On a robot's left shoulder, a motor drive shows between the front and back halves of the arm's shell, and this part covers it from above; 400 a year, with nothing to carry but knocks. From the shoulder's centre, the drive is 80 mm across and lies fore and aft from 27 mm ahead to 27 mm behind, on a yoke whose arm offers two M3 threads in its top, 27 mm up, 62.25 mm inboard and 12 mm ahead and behind, and whose back plate stands from 27 to 35 mm behind. Outboard that plate is rounded with a radius of 41 mm; inboard its top runs on level, 41 mm up, and falls to the arm's height between 13 and 37 mm inboard. The shell halves, which roll with the arm while this part stays with the yoke, leave a slot from 29 mm ahead to 36.5 mm behind, and the torso's side is 54 mm inboard with a round opening of 45 mm radius. The yoke turns in that opening as the arm swings fore and aft.

The slot between moving shells sets the width: I fill it from 27 mm ahead to 35 mm behind, which leaves 2 and 1.5 mm. The sides lean inward toward the top, so the gaps only grow, and the same slope is the draft with which the hood leaves its mould. It is PC-ABS with a 2.5 mm wall, painted black.

Only the yoke's arm can hold it. A 4 mm flange reaches through the torso's round opening and lies on top of that arm, under two M3 screws. Everything else hangs out from there over the drive, so the hood is a box shape, open below, with rounded top edges, and not a flat lid. Its inboard wall stands 53 mm from the shoulder's centre, which leaves 1 mm to the torso's side as it swings past with the yoke.

The front wall and the underside are cut on a radius of 41.5 mm, 1.5 mm clear of the drive. At the back a notch passes over the level part of the yoke's plate with 0.6 mm to spare, and the 41.5 mm radius leaves 0.5 mm over its round part. That is tight, but the two never move against each other.

The part in build123d (millimetres):

```python
"""Shoulder hood left."""

import math
from types import SimpleNamespace
from build123d import *

CUT = Mode.SUBTRACT
CLEAR = {2: 2.4, 2.5: 2.9, 3: 3.4, 4: 4.5, 5: 5.5, 6: 6.6, 8: 9}
X, Y, Z = Vector(1, 0, 0), Vector(0, 1, 0), Vector(0, 0, 1)
SPIGOT = 1
COVER = 3
COVER_SPIGOT = 2.5
PCB = 1.6
ROTOR_BEARING, SHIELD = (17, 26, 7), 1.5  # 3803, double row, in the fixed ring's end shield
NIP = 0.2  # left open under the drive's front cap and output flange, so that their screws clamp its roller bearing's rings, which are up to 0.12 narrow
END_TURNS = 3


def reducer(d, face, ratio=None, efficiency=0.7, teeth=None, module=None, fewer=1, cheek=0):
    """d: its seat; face: the width of a row of teeth. A compound planetary has teeth (sun, planet, fixed ring); the planets' second row and the output ring have fewer."""
    if teeth:
        sun, planet, ring = teeth
        ratio = (1 + ring / sun) / (1 - ring * (planet - fewer) / (planet * (ring - fewer)))
    return SimpleNamespace(d=d, face=face, ratio=round(ratio, 1), efficiency=efficiency, teeth=teeth, module=module, fewer=fewer, cheek=cheek)


def joint_module(size, d, length, cap, bearing, seat, plate, gear, stator, motor, mount, output, pilot, pins, grams, rear=None, drum=None, nested=False):
    """bearing: bore, outside, width; seat: how far the flange enters it; plate: the tapped depth of the gear's output member; stator: outside, rotor outside, rotor bore, length;
    motor: rated and peak N m, rpm; mount, output: bolt circle, thread, count; rear: its diameter, then the same; pins: the dowels of ring gear (d, length, depth), case and output (d, length, angles).
    nested: the planets run inside the roller bearing."""
    m = SimpleNamespace(size=size, d=d, length=length, cap=cap, bearing=bearing, gear=gear, stator=stator, motor=motor, mount=mount, output=output, pilot=pilot, grams=grams, nested=nested)
    m.ring_pin, m.case_pin, m.output_pin = pins
    m.rear_d, m.rear = (rear[0], rear[1:]) if rear else (d, mount)
    m.front = m.core = m  # the modules whose output end and motor end it has
    m.seal = (bearing[0] + (2 if d < 80 else 3), bearing[1] - (3 if d < 80 else 4))
    m.bearing_top = -cap - SPIGOT
    m.bearing_end, m.seat_end = m.bearing_top - bearing[2], m.bearing_top - seat
    m.gear_top = m.seat_end - NIP
    m.thread_end = m.gear_top - plate
    m.cage_top = -2 if nested else m.thread_end - 0.3
    m.mesh_top = m.cage_top - (gear.cheek + gear.face + 0.5 if gear.teeth else 3)  # where the fixed ring begins
    m.wall_top = m.mesh_top - gear.face - gear.cheek - 0.5
    m.wall_end = m.wall_top - ROTOR_BEARING[2] - 1
    m.gear_end = m.wall_top - (4 if nested else SHIELD)
    m.ring_pin_z = m.gear_end + m.ring_pin[0] / 2 + 1.3
    m.board_z, m.board_d = -length + COVER + COVER_SPIGOT, stator[0] + 2
    m.motor_end = m.board_z + PCB + 2.4
    m.motor_top = m.motor_end + stator[3]
    m.stack_top, m.stack_end = m.motor_top - END_TURNS, m.motor_end + END_TURNS
    m.tube_top, m.encoder_z = (3.5 if nested else 2.5), m.motor_end - 1
    m.drum_end, m.lead_r = drum and -drum, stator[0] / 2 - 2.2
    return m


MEDIUM = joint_module(80, 80, 54, 3, (50, 66, 8), 2, 6, reducer(63, 5.5, None, 0.75, (40, 20, 80), 0.7, 1, 1), (64, 44, 37, 16), (0.53, 1.7, 5300), (73, 3, 6), (38, 4, 6), 20,
                      ((4, 10, 2), (3, 12, (-60, 60)), (4, 16, (-60, 60))), dict(stator=160, rotor=36, ring=76, output=116, sun=105, bearing=80))
WALL = 2.5
DRAFT = 1.5
YOKE_IN = -68
YOKE_T = 11.5
HOOD_SCREWS = [(YOKE_IN + YOKE_T / 2, y) for y in (-12, 12)]


def outline(points, grow=0):
    """A face through corners (u, v) or rounded corners (u, v, radius), with all sides moved out by grow."""
    ring = [Vector(*p[:2]) for p in points]
    sense = math.copysign(1, sum(a.cross(b).Z for a, b in zip(ring, ring[1:] + ring[:1])))
    ends = []
    for k, at in enumerate(ring):
        a, b = (ring[k - 1] - at).normalized(), (ring[(k + 1) % len(ring)] - at).normalized()
        half, convex = math.acos(a.dot(b)) / 2, math.copysign(1, b.cross(a).Z) * sense
        inward = (a + b).normalized()
        at -= inward * (convex * grow / math.sin(half))
        r = points[k][2] + convex * grow if len(points[k]) > 2 else 0
        ends.append((at + a * (r / math.tan(half)), at + inward * (r / math.sin(half) - r), at + b * (r / math.tan(half))) if r > 0 else (at,))
    edges = []
    for this, following in zip(ends, ends[1:] + ends[:1]):
        if len(this) == 3:
            edges.append(Edge.make_three_point_arc(*this))
        if (following[0] - this[-1]).length > 1e-6:
            edges.append(Edge.make_line(this[-1], following[0]))
    return Face(Wire(edges))


def corners(u0, u1, v0, v1, r=0):
    return [(u, v, r) if r else (u, v) for u, v in ((u0, v0), (u1, v0), (u1, v1), (u0, v1))]


def oblong(*sizes):
    return outline(corners(*sizes))


def disc(d, centre=(0, 0)):
    return Face(Wire.make_circle(d / 2, Plane((*centre, 0))))


def across(axis, at):
    """The sketch plane square to an axis: (y, z) across x, (x, z) across y, (x, y) across z."""
    return {"x": Plane.YZ.offset(at), "y": Plane.XZ.offset(-at), "z": Plane.XY.offset(at)}[axis]


def slab(sketch, axis, start, end):
    return Solid.extrude(across(axis, start) * sketch, {"x": X, "y": Y, "z": Z}[axis] * (end - start))


def tapered(shape, axis, start, end, angle=DRAFT, grow=0, at=None):
    """A prism that widens by angle toward its end, and has its size at the start or at at. shape: the corners of an outline, or a function that gives a face moved out by so much."""
    face = shape if callable(shape) else lambda by: outline(shape, by)
    spread = lambda level: (level - (start if at is None else at)) * math.copysign(1, end - start) * math.tan(math.radians(angle))
    return Solid.make_loft([across(axis, level) * face(grow + spread(level)).outer_wire() for level in (start, end)], ruled=True)


def behind(axis, level, side):
    """All that lies behind a plane, seen from that side."""
    return slab(oblong(-300, 300, -700, 1800), axis, level, level - side * 600)


def moulding(outer, room, axis, side, parting, windows=(), reliefs=(), bosses=(), slides=()):
    """A shell whose cavity leaves along the axis toward that side. parting: its level, or the solid behind it. The cavity forms the windows, the core the room with its
    bosses and the reliefs; slides are pairs of a solid and the way that it leaves."""
    base = behind(axis, parting, side) if isinstance(parting, (int, float)) else parting
    for boss in bosses:
        room, base = room - boss, base - boss
    return SimpleNamespace(outer=outer, room=room, base=base, axis=axis, side=side, windows=windows, reliefs=reliefs, slides=slides)


def shoulder_hood_form():
    """Covers the roll drive between the halves of the shoulder shell."""
    seat, side_view = 27, [(-60, 10), (48.5, 10), (22, 47, 30), (-20, 56, 60), (-60, 57.2)]
    outer, room = (slab(outline(side_view, -wall), "y", -40, 50) & tapered(corners(-53, 60, -27, 35), "z", 15 - wall, 60, -1, -wall, seat) for wall in (0, WALL))
    along_top = lambda e: (e.bounding_box().min.Z > 30 or e.center().X > 20) and abs(e.center().Y - 4) > 27 and e.center().Z > 20
    outer, room = (part.fillet(r, part.edges().filter_by(along_top)) for part, r in ((outer, 3), (room, 1.2)))
    flange = tapered(corners(YOKE_IN + 1, -52, -18, 18), "z", seat - 1, seat + 4, -1)
    parting = slab(outline([(-120, seat), (-31, seat), (0, 0), (37, 26), (120, 26), (120, -50), (-120, -50)]), "y", -90, 90) + slab(disc(MEDIUM.d + 3), "y", -90, 90)
    notch = tapered(corners(-50, 0, 26.5, 90), "z", 41.6, 0, 3)  # for the yoke
    return moulding(outer + flange, room, "z", 1, parting + notch, [slab(disc(CLEAR[3], p), "z", seat - 2, seat + 5) for p in HOOD_SCREWS])


form = shoulder_hood_form()

with BuildPart() as shell:
    add(form.outer)
    for cut in (form.base, form.room, *form.windows, *form.reliefs, *(slide for slide, _ in form.slides)):
        add(cut, mode=CUT)

result = shell.part
```
